This leg carries the left end of a cutting machine's bridge on its truck; 12 are needed a year. From the middle of its foot, on the truck's 120 mm wide steel sole, the beam's underside is 290.3 mm up, with a 12 mm cap plate between, and the beam's four screws sit 30 mm to each side, 75 mm ahead and 5 mm behind. On the side facing the machine's middle a cross brace bolts on with four M8 screws, 100 mm apart lengthways and 40 mm in height, centred 20 mm behind and 237.3 mm up, into a tapped plate 130 x 72 x 10 mm that lies inside the leg. The leg bears 1300 N of weight, and 1350 N of drive thrust fore and aft, which acts 35 mm below its foot.

Cap and sole are welded on, so the leg is a length of S235 box tube, sawn to 290.3 - 12 = 278.3 mm.

Strength doesn't set the section. Even at a lever of 400 mm, well past the beam's underside, the thrust bends the foot with 1350 x 400 = 540 N m, and a 120 x 200 x 4 tube sees about 4 MPa. The joints set it. The width of 120 mm matches the sole. Lengthways the brace's tapped plate reaches 20 + 65 = 85 mm behind the middle. A 160 mm tube ends inside at 76 mm and couldn't hold it; the 200 mm one has a flat wall to 92 mm.

Four 9 mm holes go through the inner wall only, since a 4 mm wall is too thin for M8 threads and the plate behind takes them. The outer wall stays closed.

CAD program (FreeCAD, mm):

```python
"""Left leg."""

import FreeCAD as App
import Part
from FreeCAD import Vector

BOTH = (-1, 1)
CLEAR = {3: 3.4, 4: 4.5, 5: 5.5, 6: 6.6, 8: 9, 10: 11}
FRAME_H = 450
BLOCK = {20: (30, 4.6, 44, 44, 8, 77.5, 50.5, (36, 32), 6), 15: (24, 4.3, 47, 32, 8.9, 61.4, 39.4, (30, 38), 8.9)}
BLOCK_H = BLOCK[20][0]
PAD_T = 10
SEAT_Z = FRAME_H + PAD_T
SOLE_T = 14.7
SOLE_Z = SEAT_Z + BLOCK_H
SOLE_TOP = SOLE_Z + SOLE_T
LEG, LEG_Y, LEG_CAP_T = (120, 200, 4), 3280, 12
BEAM = (140, 140, 4)
BEAM_Z = 865
BEAM_LOW = BEAM_Z - BEAM[1] / 2
LEG_L = BEAM_LOW - LEG_CAP_T - SOLE_TOP
BRACE_Y = 3300
BRACE_Z = 742
FLANGE_BOLTS = (100, 40)


def grid(a, b, centre=(0, 0)):
    return [(centre[0] + i * a / 2, centre[1] + j * b / 2) for i in BOTH for j in BOTH]


def boss(d, length, spots, way):
    """Round bosses, from each spot along a way."""
    return [Part.makeCylinder(d / 2, length, Vector(*p), Vector(*way)) for p in spots]


def holes(part, d, depth, spots, way):
    return part.cut(boss(d, depth, spots, way))


def rounded_bar(w, h, r, length):
    bar = Part.makeBox(w, h, length, Vector(-w / 2, -h / 2, 0))
    corners = [e for e in bar.Edges if e.BoundBox.ZLength > length / 2]
    return bar.makeFillet(r, corners)


def tube(w, h, wall, length):
    outer = rounded_bar(w, h, 2 * wall, length)
    inner = rounded_bar(w - 2 * wall, h - 2 * wall, wall, length)
    return outer.cut(inner)


side = -1

leg = tube(*LEG, LEG_L)
leg = holes(leg, CLEAR[8], LEG[2], [(-side * LEG[0] / 2, y, z) for y, z in grid(*FLANGE_BOLTS, (BRACE_Y - LEG_Y, BRACE_Z - SOLE_TOP))], (side, 0, 0))

result = leg
Part.show(result)
```
